One sprocket drives both main chains of a timber feeder and carries the gear that turns it. The datum is the collar of the fixed stud on which it runs, outward positive.

- Stud: 11.96 mm. Two pressed-in bushes, 12 × 14 × 15 mm, carry the sprocket.
- Chains: 06B, in planes at 4.55 and 20.05 mm. Each drives a wheel of 19 teeth, which must turn at 14/19 of this speed.
- Gear: 10 mm wide, bore 22 mm, from 28.6 to 38.6 mm. Its keyway is 6 mm wide and reaches 12.7 mm from the axis. It is changed by hand.
- A washer face at 38.8 mm ends the room.

Torque is 24 N·m, speed up to 121 rpm, dry behind a cover. 400 machines a year, one in each.

The speed ratio gives 14 teeth in each row. Both rows and the gear's seat are made in one piece of C45, turned from bar, because torque then passes from gear to chains without a second joint.

The two rows stand in line. Their tooth gaps go down to a radius of 18.1 mm and the hub between them has 14.5, so one cutter can mill both rows in a single pass.

The tight spot is under the key. The seat has a radius of 11 mm and the bore for the bushes 7 mm. Under the gear's keyway, a normal 6 mm high key would cut through into the bore. I use a low key, 4 mm high, with the floor of its seat 8.5 mm from the axis, which leaves 1.5 mm.

The gear slides on a 21.97 mm seat against a shoulder. The whole piece runs from 0.2 to 38.6 mm, so it keeps end play on the stud.

CAD program (CadQuery, mm):

```python
"""Drive sprocket. Its axis is z; the brief's datum, the outer face of the stud's collar, is at z = -44.7, and outward is -z."""

import math
import cadquery as cq

END_PLAY = 0.2
LOW_X = (-27, -17)
CHANGE_X = (-83.3, -73.3)
CHANGE_BORE = 22
CHANGE_SEAT = (CHANGE_X[0] - 3, CHANGE_X[1] + 3)
BUSH_FLANGE = 1.5
LID_X = LOW_X[0] - END_PLAY - BUSH_FLANGE  # inner face of the gearbox lid, which carries the stud
STUD_X = LID_X - 12
STUD_COLLAR = 4
MAIN_CHAIN = dict(pitch=9.525, roller=6.35, tooth=5.3)  # ISO 606 06B
DRIVE_N = 14
MAIN_X = (-64.75, -49.25)


def polar(r, angle, centre=(0, 0)):
    return (centre[0] + r * math.cos(math.radians(angle)), centre[1] + r * math.sin(math.radians(angle)))


def key_seat(z0, z1, floor, depth, width=6):
    """An end-milled seat for a DIN 6885 key, on the +x side of a shaft along z."""
    return (
        cq.Workplane("YZ", origin=(floor, 0, (z0 + z1) / 2))
        .slot2D(z1 - z0, width, 90)
        .extrude(depth)
    )


def sprocket_r(n, chain):
    return chain["pitch"] / 2 / math.sin(math.pi / n)


def sprocket_tip(n, chain):
    return round(sprocket_r(n, chain) + 0.3 * chain["roller"], 1)


def tooth_gaps(n, chain, z, height):
    """The gaps of an ISO 606 sprocket, one of them on +x."""
    r, seat, opening = sprocket_r(n, chain), chain["roller"] / 2 + 0.12, 65 - 45 / n
    edge = polar(seat, 180 - opening, (r, 0))
    out = polar(0.62 * chain["roller"], 90 - opening, edge)
    gap = (
        cq.Workplane("XY")
        .moveTo(*edge)
        .threePointArc((r - seat, 0), (edge[0], -edge[1]))
        .lineTo(out[0], -out[1])
        .lineTo(out[0] + 1, 0)
        .lineTo(*out)
        .close()
        .extrude(height)
        .val()
    )
    return (
        cq.Workplane("XY", origin=(0, 0, z))
        .polarArray(0, 0, 360, n)
        .eachpoint(lambda loc: gap.moved(loc))
    )


def tooth_ring(n, chain, z, hub):
    """The corners of a sprocket's blank in a half section, on a hub of that radius."""
    t, tip = chain["tooth"] / 2, sprocket_tip(n, chain)
    return [(hub, z - t), (tip, z - t), (tip, z + t), (hub, z + t)]


sprocket = (
    cq.Workplane("XZ")
    .polyline([
        (7, CHANGE_X[0]),
        (CHANGE_BORE / 2 - 0.015, CHANGE_X[0]),
        (CHANGE_BORE / 2 - 0.015, CHANGE_X[1]),
        (14.5, CHANGE_X[1]),
        *tooth_ring(DRIVE_N, MAIN_CHAIN, MAIN_X[0], 14.5),
        *tooth_ring(DRIVE_N, MAIN_CHAIN, MAIN_X[1], 14.5),
        (14.5, STUD_X - STUD_COLLAR - END_PLAY),
        (7, STUD_X - STUD_COLLAR - END_PLAY),
    ])
    .close()
    .revolve(360, (0, 0, 0), (0, 1, 0))
)
# the ends of the bore, the outer end of the seat and the tips of the teeth
sprocket = (
    sprocket.edges("%CIRCLE")
    .filter(lambda e: e.radius() < 7.1 or e.radius() > 14.6 or e.Center().z < CHANGE_X[0] + 0.1)
    .chamfer(0.5)
)
sprocket = sprocket.cut(tooth_gaps(DRIVE_N, MAIN_CHAIN, CHANGE_X[1], 30))
sprocket = sprocket.cut(key_seat(*CHANGE_SEAT, 8.5, 8))

result = sprocket
```
